The upper floor of a toy drawing robot steadies three 9.8 mm pens, closes the frame over the motor and carries the head; 50,000 are needed a year. Measured from the motor's axis, with x to the right and y to the rear, it meets the pens at radius 48 mm at 90, 210 and 330 degrees; 2 mm ribs from outside at 30, 150 and 270 degrees, reaching in to radius 38 mm; the motor's rear boss, 10 mm across and 2 mm high with a flat at y = 4, which brings 2 mN m when stalled; and 2 mm head panels with 8 mm tabs at x = ±18, y = -14 and 24, 8 mm tabs at x = ±8, y = -29, and 5 mm tabs at x = ±24.5, y = 5. The battery box, 33 x 68 mm, is taped down inside the head with its middle at x = 0, y = 6.5; the 7.5 x 5.4 mm connector on its leads must pass down near x = -5, y = 35, and the ribs' slots suit a 2 mm sheet.

Everything here is an opening in a flat sheet, so I use 2 mm card cut on a steel-rule die. An 88 mm disc takes in all the panels' tabs and the ends of the rib slots. Only the pen holes reach past its edge, so each gets a 24 mm lobe, blended in with 2 mm fillets. A plain 120 mm disc would take over half as much board again.

The pen holes are 9.7 mm, only 0.1 mm under the barrel, since they steady the pens and should still let them slide. Bent rule can't hold so fine a fit, so ground tube punches in the die cut these holes within 0.05 mm.

The boss hole copies the boss with its flat, 0.2 mm under in diameter. At 3 mm from the middle of the flat, 2 mN m is only 0.7 N, which a card edge can take.

Tab openings and rib slots are 1.8 mm wide, so 2 mm board holds by friction. The connector is 9.2 mm across its corners, so its hole is 10 mm. I centre it at y = 33.4, which leaves 5.6 mm of board to the rear pen's hole.

CAD program (OpenSCAD, mm):

```openscad
// Upper deck.

$fn = 240;

BOARD = 2;
GRIP = 0.2;
SNUG = 0.1;
SLOT = BOARD - GRIP;
LEAD_IN = 0.8;  // at the mouth of each slot and the tip of each tab
TAB = 8;
REAR_BOSS_D = 10;
REAR_BOSS_FLAT = 4;
UPPER_D = 88;
LOBE_D = 24;
LOBE_BLEND = 2;
LEGS = 3;
PEN_R = 48;
PEN_ANGLE = 90;
RIB_ANGLE = PEN_ANGLE - 180 / LEGS;
LEAD_HOLE_D = 10;  // passes the socket, and keeps clear of the rear pen's hole
LEAD_HOLE_FORE = 2;
UPPER_LAP = 38;
HEAD_W = 34;
HEAD_FRONT = -30;
SIDE_X = (HEAD_W + BOARD) / 2;
SIDE_TABS = [-14, 24];
FRONT_TAB_X = 8;
YOKE_Y = 5;
YOKE_TAB_X = 24.5;
YOKE_TAB = 5;
PEN_D = 9.8;
CELL_LENGTH = 50.3;
BOX_W = 33;
BOX_L = 68;
BOX_PLAY = (HEAD_W - BOX_W) / 2;  // to the face and to each side
WALL = 1.2;
WEB = 1;
CELL_X = 7.5;
CONTACT_T = 0.4;
DIMPLE_H = 0.8;
SPRING_FITTED = 4.5;
CONTACT_GAP = 0.2;  // behind a contact
BRIDGE_Y = -BOX_L / 2 + WALL + CONTACT_GAP;  // back of the bridge contact
TERMINAL_Y = BRIDGE_Y + 2 * CONTACT_T + SPRING_FITTED + CELL_LENGTH + DIMPLE_H;  // back of the terminals
PARTITION_Y = TERMINAL_Y + CONTACT_GAP;
BAY_FROM = PARTITION_Y + WEB;  // the switch bay
BAY_TO = BOX_L / 2 - WALL;
BAY_Y = (BAY_FROM + BAY_TO) / 2;
PIN_PITCH = 2.5;
BOX_Y = HEAD_FRONT + BOARD + BOX_PLAY + BOX_L / 2;
LEAD_HOLE_AT = [-(CELL_X + PIN_PITCH) / 2, BOX_Y + BAY_Y - LEAD_HOLE_FORE];

// An open slot with a flared mouth at the origin; it runs in along +x.
module lap_slot(depth, under = GRIP) {
    half = (BOARD - under) / 2;
    polygon([
        [-1, half + LEAD_IN], [0, half + LEAD_IN], [LEAD_IN, half], [depth, half],
        [depth, -half], [LEAD_IN, -half], [0, -half - LEAD_IN], [-1, -half - LEAD_IN]
    ]);
}

// The motor's rear boss, with its flat toward +y.
module keyed_boss(under = 0) {
    difference() {
        circle(d = REAR_BOSS_D - under);
        translate([-REAR_BOSS_D / 2, REAR_BOSS_FLAT - under / 2])
            square(REAR_BOSS_D);
    }
}

// Places its children around the centre, facing outward.
module polar(radius, start) {
    for (i = [0 : LEGS - 1])
        rotate(start + i * 360 / LEGS)
            translate([radius, 0])
                children();
}

module outline() {
    offset(r = -LOBE_BLEND) offset(delta = LOBE_BLEND) {
        circle(d = UPPER_D);
        polar(PEN_R, PEN_ANGLE) circle(d = LOBE_D);
    }
}

linear_extrude(height = BOARD)
    difference() {
        outline();
        polar(PEN_R, PEN_ANGLE) circle(d = PEN_D - SNUG);
        polar(UPPER_D / 2, RIB_ANGLE)
            rotate(180) lap_slot(UPPER_D / 2 - UPPER_LAP);
        keyed_boss(GRIP);  // its flat takes the motor's torque
        translate(LEAD_HOLE_AT) circle(d = LEAD_HOLE_D);
        for (side = [-1, 1]) {
            for (y = SIDE_TABS)
                translate([side * SIDE_X, y])
                    square([SLOT, TAB], center = true);
            translate([side * FRONT_TAB_X, HEAD_FRONT + BOARD / 2])
                square([TAB, SLOT], center = true);
            translate([side * YOKE_TAB_X, YOKE_Y])
                square([YOKE_TAB, SLOT], center = true);
        }
    }
```
